Pulling a grip forward by 4.2 mm frees our breaker from its rail. This part links the grip to a release lever and must hold in both positions.

Measure x forward from the rail face and y inwards from the case's end.
- Track: 15.2 mm wide, y 1.0 to 2.3, from x −1.8. Its inner wall has notches 0.65 mm deep at x 28.6 and 32.8.
- Lever: a central toe 4 mm wide, rear edge at x 0, centre at y 3.0; it resists with 1.4 N.
- Stop ribs at x 4.15, y 2.3 to 3.5, more than 4.8 mm off centre.
- A fixed guard 11.2 mm wide crosses the track from x 6.1 to 16.
- Wires enter from x 16 to 23.6. The case's mouth is open to x 30, and 7.7 mm wide from there to the grip; close the rest.
- Grip: room from x 37.5 to 44, y 0 to 3, 18 mm wide.
- A bridge to the next pole's grip brings legs 1.76 x 4.1 mm at x 39.5, down to y 2.7, barbed on the outer side.

2,000,000 a year.

One moulding does the pulling, locking and covering. It is unfilled flame-retardant PA6, because part of it has to bend.

A plate 1 mm thick and 14.9 mm wide runs in the track. An 11.6 mm wide window passes the guard and the wires and leaves two side rails. From x 24.5 on the plate has only a 0.7 mm slit, and covers the rest of the mouth.

At the rear, a bar 2.6 mm high joins the rails. It stands behind the lever's toe and draws it forward, then meets the stop ribs after 4.2 mm.

The lock is a tab cut free in the plate, 3.6 mm wide, with a 0.7 mm high tooth 8.2 mm from its root. To leave a notch it lifts 0.6 mm, a strain of 1.5 × 1 × 0.6 / 8.2² = 1.3 %, which unfilled PA6 stands.

The grip is 17.8 mm wide, 6 mm long and 2 mm thick. Its bridge slot, 1.8 by 4.6 mm, has a ledge at both ends, so the same part fits left and right poles. The grip's ends have small recesses.

The part in CadQuery (millimetres):

```python
"""Slide. Terminal cover with grip; pulled forward, its rear bar turns the release lever, and the tooth of its tab holds it there.

X runs forward from the rail face, Z inwards from the case's end (the text's y), and Y across from the middle of the pole."""

import math

import cadquery as cq

pitch = 18
rib = 1.1
half = pitch / 2  # the poles are riveted face to face
shoulder = 43.5
wire_mouth = (16.5, 30, 5.8)
grip_x, grip_h, tongue_x, tongue_w, tab_root, tab_tip = 37.5, 2.8, 24.5, 7.4, 36.8, 27.8
bridge_x = 39.5
bridge_t = 0.8
bridge_slot = (1.8, 4.6)
bridge_ledge = 1.8
track = (1.2, 2.2)
slide_w = 14.9
hook_x = -0.05
detent_x = 28.6
detent_h = 0.7


def pad(x0, x1, y, z0, z1):
    """A block from x0 to x1 and z0 to z1, reaching y to either side."""
    return cq.Workplane("XY", origin=(x0, -y, z0)).box(x1 - x0, 2 * y, z1 - z0, centered=False)


def tab(gap, z0, z1):
    """The round-nosed tab, grown by gap."""
    r, y = 3.3 + gap, 1.8 + gap
    x = nose - math.sqrt(r**2 - y**2)
    return (
        cq.Workplane("XY", origin=(0, 0, z0))
        .moveTo(tab_root, -y)
        .lineTo(x, -y)
        .threePointArc((nose - r, 0), (x, y))
        .lineTo(tab_root, y)
        .close()
        .extrude(z1 - z0)
    )


w, rail, nose = slide_w / 2, wire_mouth[2], tab_tip + 3.3

grip = pad(grip_x, shoulder, half - 0.1, bridge_t, grip_h).edges("|Z").fillet(0.4)

# The section of the tooth on a slide's tab
detent = (
    cq.Workplane("XZ", origin=(detent_x, 0, track[1]))
    .polyline([(-0.65, 0), (0.65, 0), (0.15, detent_h), (-0.15, detent_h)])
    .close()
    .extrude(1, both=True)
)

result = (
    pad(hook_x, grip_x, w, *track)
    .cut(pad(hook_x, tongue_x, rail, *track))
    .union(pad(hook_x - 1.55, hook_x, w, track[0], 3.8))
    .union(grip)
    .union(pad(tongue_x, grip_x, tongue_w / 2, bridge_t, track[0]))
    .union(pad(tongue_x, tongue_x + rib, 4.6, bridge_t, track[0]))
    .cut(tab(0.7, 0, grip_h))
    .union(tab(0, *track))
    .union(detent)
)

# slot and ledges for the bridge
bridge = cq.Workplane("XY", origin=(bridge_x, 0, grip_h))
result = result.cut(bridge.box(*bridge_slot, 2 * grip_h)).cut(
    bridge.box(bridge_slot[0], bridge_slot[1] + 2, 2 * (grip_h - bridge_ledge))
)

notches = (
    cq.Workplane("XY", origin=((grip_x + shoulder) / 2, 0, (bridge_t + grip_h) / 2))
    .pushPoints([(0, -half), (0, half)])
    .box(4, 2.4, 0.8)
)
result = result.cut(notches)
```
